- Closes the front of a slide's housing and passes its push rod; 3,000 a year.
- Datum: housing front face and underside; forward is positive.
- Housing: 44.5 mm wide; bore 29 H7, 3.5 mm deep, axis 22.5 mm up; four M4 threads on a 32.5 mm square round it.
- Rod 17 mm. Its bush has a 20 mm seat, 6 mm long, and a flange 21.4 x 1.5 mm. Ahead of it sits a 3 mm wiper, whose heel needs a groove 24 mm across and 2 mm wide.
- A 26 mm rubber ring on the rod stops against the cover from inside, with 150 N.
- A moving plate stays 12 mm ahead. Two 7 mm screw heads on it, 16.5 mm off centre and 28 mm up, reach back to 9.2 mm and must land on bare metal after 1.5 mm more travel.
- The table passes above: flanks 11.9 mm off centre, underside at 44 mm, lips from 53.5 mm up and out to 14 mm off centre.
- Ball cages, 1.6 mm thick and centred 12.9 mm off centre and 49 mm up, must be caught here.
- Side switches slide in from the front, 29 mm up, in slots 6.6 mm wide inside and 4.6 mm deep.

The outline has notches, lugs and pockets but only a few fits, so it is die cast in A380 and machined where it matters. The plate is 8 mm thick with 2° of draft. Pockets 5 mm deep in the joint face even out the walls.

A milled pilot of 28.98 mm centres the cover in the housing, and its end is the land for the rubber ring. From the front the bore steps through the wiper's seat and groove to a shoulder for the bush flange. Bush and wiper thus share one axis, and the wiper keeps the flange in.

Counterbores 4.4 mm deep sink the M4 heads. Two spot faces, 0.3 mm deep and partly cut away by the switch notches, stay free of paint and put the stop at 7.7 mm, which gives the 1.5 mm asked for.

Lugs beside the table reach in to 12.5 mm off centre. They stand in the way of the cages and clear the table's flank by 0.6 mm. Side notches leave the switch slots open.

The model, in build123d:

```python
"""Front cover. Forward is -Z here, against the brief's datum; up is Y."""

import math
from build123d import *

WIDTH = 44.5
HEIGHT = 56
AXIS_H = 22.5
FRONT_T = 8
BOLT_SQUARE = 32.5  # of the four M4 screws into the housing
CORNERS = [(i * BOLT_SQUARE / 2, AXIS_H + j * BOLT_SQUARE / 2) for i, j in ((1, 1), (-1, 1), (-1, -1), (1, -1))]
CLEAR = {4: 4.5, 6: 6.4}
DRILL_POINT = 140
LEAD_IN = 0.3
TABLE_T = 12
CHANNEL_FLOOR = HEIGHT - TABLE_T - 0.5
RIB_CUT_DEPTH = 4.2
PILOT_D, PILOT_L, PILOT_PLAY = 29, 3, 0.02  # centres the cover in the housing's bore
FRONT_M = 4
CAP_D, CAP_DEPTH = 7.8, 4.4  # room for an M4 head
HOME_Y = 16.5
HOME_H = 28
COVER_BOTTOM, COVER_H, COVER_R = 0.3, 55, 1
FRONT_DRAFT = 2
CORE_DRAFT = 2.5
EAR_Y = 15.2
CAGE_LUG_Y, CAGE_LUG_H = 12.5, 53
NOTCH_H, NOTCH_W, NOTCH_DEPTH, NOTCH_R = 29.5, 8.2, 5, 1  # clears the whole section of the switch slot
STOP_PAD_DEPTH = 0.3  # bare spot faces for the heads of the homing stop screws
CORE_IN = 15.1
CORE_L = 15
FRONT_CORE_OUT = 19.4  # leaves a full wall under the table
FRONT_CORE_DEPTH = 5
BUSH_D = 20
BUSH_FLANGE_T = 1.5
WIPER_SEAT_D, WIPER_T, WIPER_PLAY = 22.6, 3, 0.2
WIPER_GROOVE_D, WIPER_GROOVE_W = 24, 2
WIPER_BACK = WIPER_T + WIPER_PLAY
WIPER_SEAT_L = WIPER_BACK + BUSH_FLANGE_T


def outline(corners, plane=Plane.XY):
    """A face through (x, y) or (x, y, radius) corners."""
    with BuildSketch(plane, mode=Mode.PRIVATE) as sketch:
        with BuildLine():
            Polyline([tuple(c[:2]) for c in corners], close=True)
        make_face()
        for c in corners:
            if len(c) > 2:
                fillet(sketch.vertices().sort_by_distance((c[0], c[1], 0))[0], c[2])
    return sketch.sketch


def both_sides(half):
    """The corners of a right half, followed by their mirror images."""
    return [*half, *((-c[0], *c[1:]) for c in reversed(half))]


def half_section(profile):
    """The (radius, z) section of a round piece, to revolve about Z."""
    return outline(profile, Plane.XZ)


def point_length(d):
    return d / 2 / math.tan(math.radians(DRILL_POINT / 2))


def hole(*steps, point=False, lead_in=LEAD_IN):
    """A stepped hole from z = 0 downward: (diameter, depth) from the mouth on."""
    r = steps[0][0] / 2
    profile, top = [(0, 0), (r + lead_in, 0)], lead_in
    for d, depth in steps:
        profile += [(d / 2, -top), (d / 2, -depth)]
        top = depth
    profile.append((0, -top - point * point_length(steps[-1][0])))
    with BuildPart(mode=Mode.PRIVATE) as cutter:
        revolve(half_section(list(dict.fromkeys(profile))), Axis.Z)
    return cutter.part


def facing(direction, points):
    """Places for holes whose mouths look along direction."""
    return [Location(Plane(origin=p, z_dir=direction)) for p in points]


def lean(length, angle):
    return length * math.tan(math.radians(angle))


def core_pocket(x0, x1, y0, y1, depth):
    """A drafted pocket of these sizes at z = 0, reaching to z = depth."""
    way, w, h = math.copysign(1, depth), abs(x1 - x0), abs(y1 - y0)
    with BuildPart(mode=Mode.PRIVATE) as pocket:
        for z in (-way, depth):
            shrink = lean(way * z, CORE_DRAFT)
            with BuildSketch(Plane.XY.offset(z)):
                with Locations(((x0 + x1) / 2, (y0 + y1) / 2)):
                    RectangleRounded(w - 2 * shrink, h - 2 * shrink, 0.45 * min(w, h) - shrink)
        loft(ruled=True)
        fillet(pocket.faces().sort_by(Axis.Z)[-1 if depth > 0 else 0].edges(), 0.8)
    return pocket.part


def front_cover_casting(stock=0):
    """The plate as cast, with stock on its joint face. Origin: on the housing's face, level with the underside."""
    side, back = WIDTH / 2, WIDTH / 2 - NOTCH_DEPTH
    low, high = NOTCH_H - NOTCH_W / 2, NOTCH_H + NOTCH_W / 2
    half = [
        (side, COVER_BOTTOM, COVER_R), (side, low, 0.8), (back, low, NOTCH_R), (back, high, NOTCH_R), (side, high, 0.8), (side, COVER_H, COVER_R),
        (EAR_Y, COVER_H, 0.8), (EAR_Y, CAGE_LUG_H, 0.8), (CAGE_LUG_Y, CAGE_LUG_H, 0.8), (CAGE_LUG_Y, CHANNEL_FLOOR, 0.5),
    ]
    with BuildPart(mode=Mode.PRIVATE) as casting:
        extrude(outline(both_sides(half), Plane.XY.offset(stock)), FRONT_T + stock, dir=(0, 0, -1))
        draft(casting.faces().filter_by(Axis.Z, reverse=True), Plane.XY.reverse(), FRONT_DRAFT)
        fillet(casting.faces().sort_by(Axis.Z)[0].edges(), 0.5)
        for s in (1, -1):
            add(core_pocket(-CORE_L * 0.7, CORE_L * 0.7, AXIS_H + s * CORE_IN, AXIS_H + s * FRONT_CORE_OUT, -FRONT_CORE_DEPTH), mode=Mode.SUBTRACT)
            add(core_pocket(s * CORE_IN, s * (side - RIB_CUT_DEPTH), AXIS_H - CORE_L * 0.7, low - 2, -FRONT_CORE_DEPTH), mode=Mode.SUBTRACT)
    return casting.part


def pilot_section(way):
    r = (PILOT_D - PILOT_PLAY) / 2
    return half_section([(0, 0), (r, 0), (r, way * (PILOT_L - LEAD_IN)), (r - LEAD_IN, way * PILOT_L), (0, way * PILOT_L)])


with BuildPart() as cover:
    add(front_cover_casting())
    revolve(Pos(0, AXIS_H) * pilot_section(1), Axis((0, AXIS_H, 0), (0, 0, 1)))
    with Locations((0, AXIS_H, PILOT_L)):
        add(hole((BUSH_D, PILOT_L + FRONT_T)), mode=Mode.SUBTRACT)
    with Locations(facing((0, 0, -1), [(0, AXIS_H, -FRONT_T)])):
        add(hole((WIPER_SEAT_D, WIPER_BACK - WIPER_GROOVE_W), (WIPER_GROOVE_D, WIPER_BACK), (WIPER_SEAT_D, WIPER_SEAT_L)), mode=Mode.SUBTRACT)
    with Locations(facing((0, 0, -1), [(x, y, -FRONT_T) for x, y in CORNERS])):
        add(hole((CAP_D, CAP_DEPTH), (CLEAR[FRONT_M], FRONT_T), lead_in=0), mode=Mode.SUBTRACT)
    with Locations(facing((0, 0, -1), [(s * HOME_Y, HOME_H, -FRONT_T) for s in (1, -1)])):
        add(hole((CAP_D, STOP_PAD_DEPTH), lead_in=0), mode=Mode.SUBTRACT)

result = cover.part
```
